- Keeps fingers and chips away from a pinion that runs along a rack on top of a beam, in the gap between the beam and the drive plate above.
- Datum: the middle of the drive plate's rear edge, at the height of the beam's top.
- Drive plate: 400 wide and 20 thick, its underside at 50. In its rear edge are three M5 threads, at 0 and 150 to each side, at a height of 60.
- Pinion: 64 across its tips, axis 91 forward, turning at up to 430 rpm.
- The rack and its seat run nearly the whole length of the beam; the seat's rear face is 116.5 forward and its front face 146.5. The rack's top is at 33.5.
- Carriage plate: carries the drive plate, is as wide, and closes the front of the gap, 202 forward.
- Sensor flags, 8 high, stand on the beam and pass under the guard's sides. Their screw heads stand 2.2 higher.
- It travels with the drive plate at 1.35 m/s and must touch nothing fixed. 60 a year.
- A fence, whose gate switch or light curtain stops the drives, meets the control cabinet and the beam's outer post. The controls are outside it, among them a stop button behind that post. The beam's top is 1.9 m above the floor.

The carriage plate closes the front of the gap. The back and both ends have to be closed too. That gives a U-shaped skirt, laser cut from 2 mm S235, bent twice and painted.

It wraps round the drive plate. The inside is 402 mm wide, 1 mm clear of the plate at each end, and three M5 screws through the back hold it. The skirt is 64 mm high and hangs to 4 mm above the height of the beam's top, which leaves a slot too narrow for a finger.

The wings reach forward across the rack and 2.5 mm past the rear face of the carriage plate, 1 mm clear of its ends. If they stopped short of the rack, an opening 87 mm wide would remain at each end, and a hand could reach the pinion through it, about 170 mm in. A cut-out in each wing clears the rack and its seat by 4 mm, and leaves 30.5 mm of sheet above. The wings can't hang as low as the back, because the flags pass beneath them. So their lower 9 mm are cut away, which leaves 5 mm over an 8 mm flag and 2.8 mm over its screw heads. The cut starts just in front of the bends, and the back stays at full depth.

The gaps that remain under the wings and round the rack are narrower than 20 mm. For such a slot ISO 13857 asks for 120 mm to the danger, and the pinion is about 170 mm in. So fingers don't reach it, not even those of someone at the stop button behind the post, who is outside the fence and can reach over the beam. Chips can still get in through these gaps.

The guard goes on from behind, held 25 mm high until its wings are across the rack, and is then lowered. The wings cover two grease nipples of the carriage's guide blocks, one at each end, so the guard comes off for greasing, with the main switch off.

No guard on the pinion stops the carriage itself from striking a hand on the beam. So the machine must run only with its fence shut and the gate switch or light curtain working. Even that doesn't protect someone at that stop button. The fence's designer is therefore asked for a screen, up to 2.5 m above the floor, wherever someone outside can reach over the beam. The machine mustn't run without it.

The model, in CadQuery:

```python
"""Traverse guard. A skirt round the pinion, between drive plate and beam; its wings clear flags and rack, and reach the carriage plate.

The origin is the middle of the back's outer face, at its lower edge: 2 behind and 4 above the brief's datum. y points to the rear, z up.
"""

import cadquery as cq

CLEAR = {4: 4.5, 5: 5.5, 6: 6.6, 8: 9, 10: 11, 12: 13.5, 16: 17.5}
BEAM = (160, 160, 8, 12)
FRAME_Y = 75
BEAM_Z = 1820
BEAM_FRONT = FRAME_Y - BEAM[0] / 2
BEAM_TOP = BEAM_Z + BEAM[1] / 2
SEAT_W = 30
SEAT_T = 9.5
DATUM_W = 3.5
BLOCK_H = 40
CARRIAGE_BACK = BEAM_FRONT - SEAT_T - BLOCK_H
X_RACK = (2, 594, 24, 30, 6, 7, 3)
X_PINION = (2, 30, 26, 51, 45, 22, 10, 6, 13.8)
X_PINION_R = X_PINION[0] * X_PINION[1] / 2
X_RACK_Y = BEAM_FRONT + BEAM[3]
X_DRIVE_Y = X_RACK_Y + X_RACK[2] - X_RACK[0] + X_PINION_R
CARRIAGE_X = -1120
FLAG_T = 8
CARRIAGE_W = 400
CARRIAGE_H = 230
ARM_Z = 1835
DRIVE_PLATE_T = 20
DRIVE_PLATE_BACK = 91
GUARD_T = 2
GUARD_GAP = 4
X_GUARD_H = 64
X_GUARD_SCREW_XS = (-150, 0, 150)
CARRIAGE_TOP = ARM_Z + CARRIAGE_H / 2


def slab(xs, ys, zs):
    return cq.Workplane("XY", origin=(min(xs), min(ys), min(zs))).box(
        abs(xs[1] - xs[0]), abs(ys[1] - ys[0]), abs(zs[1] - zs[0]), centered=False
    )


def about(size, middle=0):
    return middle - size / 2, middle + size / 2


def bent_channel(w, h, t, length):
    """Sheet bent to a U: its back lies on y = 0."""
    outside = slab(about(w), (-h, 0), (0, length)).edges("|Z and >Y").fillet(2 * t)
    inside = slab(about(w - 2 * t), (-h, -t), (0, length)).edges("|Z and >Y").fillet(t)
    return outside.cut(inside)


X_GUARD_AT = (CARRIAGE_X, X_DRIVE_Y + DRIVE_PLATE_BACK + GUARD_T, BEAM_TOP + GUARD_GAP)
X_GUARD_HOLES = [(x, CARRIAGE_TOP + DRIVE_PLATE_T / 2 - X_GUARD_AT[2]) for x in X_GUARD_SCREW_XS]

t, depth = GUARD_T, X_GUARD_AT[1] - CARRIAGE_BACK
seat_y = X_RACK_Y + SEAT_W / 2 - DATUM_W - X_GUARD_AT[1]  # the middle of the rack's seat
guard = (
    bent_channel(CARRIAGE_W + 3 * t, depth, t, X_GUARD_H)
    .cut(slab(about(2 * CARRIAGE_W), (-depth, -3 * t), (0, FLAG_T + 1)))
    .cut(slab(about(2 * CARRIAGE_W), about(SEAT_W + 2 * GUARD_GAP, seat_y), (0, SEAT_T + X_RACK[2])))  # clears the rack and its seat
    .cut(cq.Workplane("XZ").pushPoints(X_GUARD_HOLES).circle(CLEAR[5] / 2).extrude(t))
)

result = guard
```
